Five collectors' figures, on bases up to 45 mm across and weighing 0.8 kg together, stand in a row on this piece inside a display case. It is pushed by hand onto two upright 2 mm sheets, 128 mm to the left and right of its centre, and must grip them well enough to keep them from leaning. Each sheet offers one tab, 40 mm long from front to back, centred on the row and standing 8.5 mm above the sheet's step; its tips taper by 0.8 mm over the last 2 mm. The next row follows at a pitch of 54 mm. The case's side walls are 145.5 mm from the centre and bow inward a little under a hand. No joint may show from above. With three in every case, 6,000 are made a year.

Pine strip, 11 mm thick with the grain along its length, is stiff enough by far: 10 N spread over the 256 mm between the sheets gives about 0.04 mm of sag.

The shelf is 284 × 53 mm. That leaves 1 mm to the next row and 3.5 mm to each side wall, so a wall can give a little before it touches. Five 45 mm bases stand about 15 mm apart.

Two blind mortises are routed from below, 5.5 mm deep, so the upper face stays whole. The tabs bottom in them and hold the shelf 3 mm above the steps. They are 2.2 mm wide, to clear thick sheet, and 39 mm long where the sheet's corners meet the round ends. A 40 mm tab therefore bites 0.5 mm at each end. Some 6 mm of wood remains beyond each mortise to take that push. A 0.4 mm chamfer at the mouth leads the tab in.

The part in FreeCAD (millimetres):

```python
"""Shelf."""

from math import sqrt
import FreeCAD as App
import Part
from FreeCAD import Vector

WOOD = 11  # bare sanded pine, grain along the length
SHELF_R = 3
EDGE_R = 0.5  # the wood's edges are eased with sandpaper
SHEET = 2  # extruded acrylic, stock thickness, within 0.1
MORTISE_W, MORTISE_DEPTH = SHEET + 0.2, WOOD / 2  # clears the thickest sheet
MOUTH = 0.4  # chamfer that leads the sheet into a mortise
BITE = 0.5  # interference at the corners, along a tight tab at each end
TIGHT_BY = 2 * BITE + sqrt(MORTISE_W**2 - SHEET**2)  # a tight tab is this much longer than its mortise between centres
SUPPORT_X = 128
SHELF_L, SHELF_D = 284, 53  # the ends stay clear of the side walls, which give under a hand
TENON_L = 40
SHELF_MORTISES = {"tight mortise": ([(x, 0) for x in (-SUPPORT_X, SUPPORT_X)], TENON_L - TIGHT_BY, 90)}


def slot_face(length, width, z):
    """A slot along X, its length taken between centres."""
    h, r = length / 2, width / 2
    outline = [
        Part.LineSegment(Vector(-h, -r, z), Vector(h, -r, z)),
        Part.Arc(Vector(h, -r, z), Vector(h + r, 0, z), Vector(h, r, z)),
        Part.LineSegment(Vector(h, r, z), Vector(-h, r, z)),
        Part.Arc(Vector(-h, r, z), Vector(-h - r, 0, z), Vector(-h, -r, z)),
    ]
    return Part.Face(Part.Wire([curve.toShape() for curve in outline]))


def mortised_board(board, mortises):
    """A pine board with eased edges, and blind mortises in its upper face."""
    board = board.makeFillet(EDGE_R, [edge for edge in board.Edges if edge.BoundBox.ZLength < WOOD / 2])
    for middles, length, angle in mortises.values():
        slot = slot_face(length, MORTISE_W, WOOD - MORTISE_DEPTH).extrude(Vector(0, 0, MORTISE_DEPTH))
        slot = slot.rotated(Vector(0, 0, 0), Vector(0, 0, 1), angle)
        for x, y in middles:
            board = board.cut(slot.translated(Vector(x, y, 0)))
    top = max(board.Faces, key=lambda face: face.CenterOfMass.z)
    mouths = [edge for wire in top.Wires if not wire.isSame(top.OuterWire) for edge in wire.Edges]
    return board.makeChamfer(MOUTH, mouths)


blank = Part.makeBox(SHELF_L, SHELF_D, WOOD, Vector(-SHELF_L / 2, -SHELF_D / 2, 0))
blank = blank.makeFillet(SHELF_R, [edge for edge in blank.Edges if edge.BoundBox.ZLength > WOOD / 2])
shelf = mortised_board(blank, SHELF_MORTISES).rotated(Vector(0, 0, 0), Vector(1, 0, 0), 180)  # mortises down

result = shelf
Part.show(result)
```
